A motor's rotor drives three planet gears through this pinion, with up to 2.08 N m at about 140 rpm. The planets have 47 teeth of 0.4 mm module, a profile shift of −0.35 and 8 mm width; their axes lie 12 mm from the pinion's, which fixes 13 teeth here. Measured from the pinion's front end, a ball bearing of 4 mm bore and 4 mm width supports it from 0 to 4 mm, the planets lie from 4.75 to 12.75 mm, and the rotor's hub, with a 4.5 mm bore, begins at 13.25 mm and has room for a shaft up to 25.5 mm. The hub is aluminium and is pressed on once, on the bench. The gears run in grease, and the drive is often turned backwards by hand. The yearly need is 60.

Each mesh takes 2,080 / (3 × 2.6) = 267 N on very small teeth, so they must be hard. The pinion is turned from 16MnCr5, hobbed and case-hardened. The case is only 0.08 mm deep, because a tooth is about 0.7 mm thick at the pitch circle and needs a tough core.

Thirteen teeth would be undercut without a shift; +0.35 prevents that and matches the planets' −0.35, so the 12 mm centre distance holds.

Gear and shaft are one piece. The root is 4.48 mm across, and torsion there is 16 × 2,080 / (π × 4.48³) = 118 MPa. The rotor's seat is knurled to 4.53 mm. Only the knurl stands above the root, so the hob can run through. It stays soft and grips the hub over 11.25 mm, with about 6 MPa of shear at peak torque. The nose is ground to 3.98 mm after hardening and slides into its bearing on retaining compound.

The part in FreeCAD (millimetres):

```python
"""Sun pinion. Its front end lies at z = 6.5, and z runs toward the rotor."""

import math
import FreeCAD as App
import Part
from FreeCAD import Vector

BOND = 0.02  # play of what slides home on retaining compound, so that no press goes through a bearing's balls
MODULE = 0.4
SUN_TEETH = 13
SHIFT = 0.35
BACKLASH = 0.03
GEAR_Z = (11, 19.5)
NOSE_BEARING = (4, 9, 4)
NOSE_BEARING_Z = 6.5
SUN_SEAT_D = 4.53
SUN_TEETH_END = 19.75
SUN_END = 31


def polar(r, degrees):
    return Vector(r * math.cos(math.radians(degrees)), r * math.sin(math.radians(degrees)), 0)


def revolved(profile):
    """A solid of revolution about z from (diameter, z) corners; a third number chamfers that corner."""
    points = [Vector(d / 2, 0, z) for d, z in chamfered(profile)]
    face = Part.Face(Part.makePolygon(points + points[:1]))
    return face.revolve(Vector(0, 0, 0), Vector(0, 0, 1), 360)


def chamfered(profile):
    corners = []
    for k, (d, z, *size) in enumerate(profile):
        for other in (profile[k - 1], profile[(k + 1) % len(profile)]) if size else ():
            share = size[0] / math.hypot((other[0] - d) / 2, other[1] - z)
            corners.append((d + (other[0] - d) * share, z + (other[1] - z) * share))
        corners += [] if size else [(d, z)]
    return corners


def gear_outline(teeth, shift, root_d, tip_d, thinner):
    """Involute teeth of 20 degrees, the first on +x."""
    pressure = math.radians(20)
    base_r = MODULE * teeth / 2 * math.cos(pressure)

    def half_tooth(r):
        roll = math.acos(base_r / max(r, base_r))
        return math.degrees((math.pi / 2 + 2 * shift * math.tan(pressure) - thinner / MODULE) / teeth + math.tan(pressure) - pressure - math.tan(roll) + roll)

    foot, tip, root, pitch = max(base_r, root_d / 2), tip_d / 2, root_d / 2, 360 / teeth
    edges = []
    for at in (k * pitch for k in range(teeth)):
        rising, falling = [[polar(r, at + side * half_tooth(r)) for r in (foot, (2 * foot + tip) / 3, tip)] for side in (-1, 1)]
        if foot > root:
            edges.append(Part.LineSegment(polar(root, at - half_tooth(foot)), rising[0]))
        edges.append(Part.Arc(*rising))
        edges.append(Part.Arc(*[polar(tip, at + side * half_tooth(tip)) for side in (-1, 0, 1)]))
        edges.append(Part.Arc(*reversed(falling)))
        if foot > root:
            edges.append(Part.LineSegment(falling[0], polar(root, at + half_tooth(foot))))
        edges.append(Part.Arc(*[polar(root, at + a) for a in (half_tooth(foot), pitch / 2, pitch - half_tooth(foot))]))
    return Part.Face(Part.Wire([edge.toShape() for edge in edges]))


def tip_d(teeth, shift):
    return MODULE * (teeth + 2 + 2 * shift)


def root_d(teeth, shift):
    return MODULE * (teeth - 2.5 + 2 * shift)


SUN_NOSE_D = NOSE_BEARING[0] - BOND
SUN_SHAFT = [(0, NOSE_BEARING_Z), (SUN_NOSE_D, NOSE_BEARING_Z, 0.3), (SUN_NOSE_D, GEAR_Z[0]), (SUN_SEAT_D, GEAR_Z[0]), (SUN_SEAT_D, SUN_END, 0.3), (0, SUN_END)]  # the rotor's seat is knurled; its 4.53 is drawn on through the gear, where the hob cuts the root to 4.48

sun = revolved(SUN_SHAFT)
teeth = gear_outline(SUN_TEETH, SHIFT, root_d(SUN_TEETH, SHIFT), tip_d(SUN_TEETH, SHIFT), BACKLASH)
teeth.translate(Vector(0, 0, GEAR_Z[0]))
sun = sun.fuse(teeth.extrude(Vector(0, 0, SUN_TEETH_END - GEAR_Z[0]))).removeSplitter()

result = sun
Part.show(result)
```
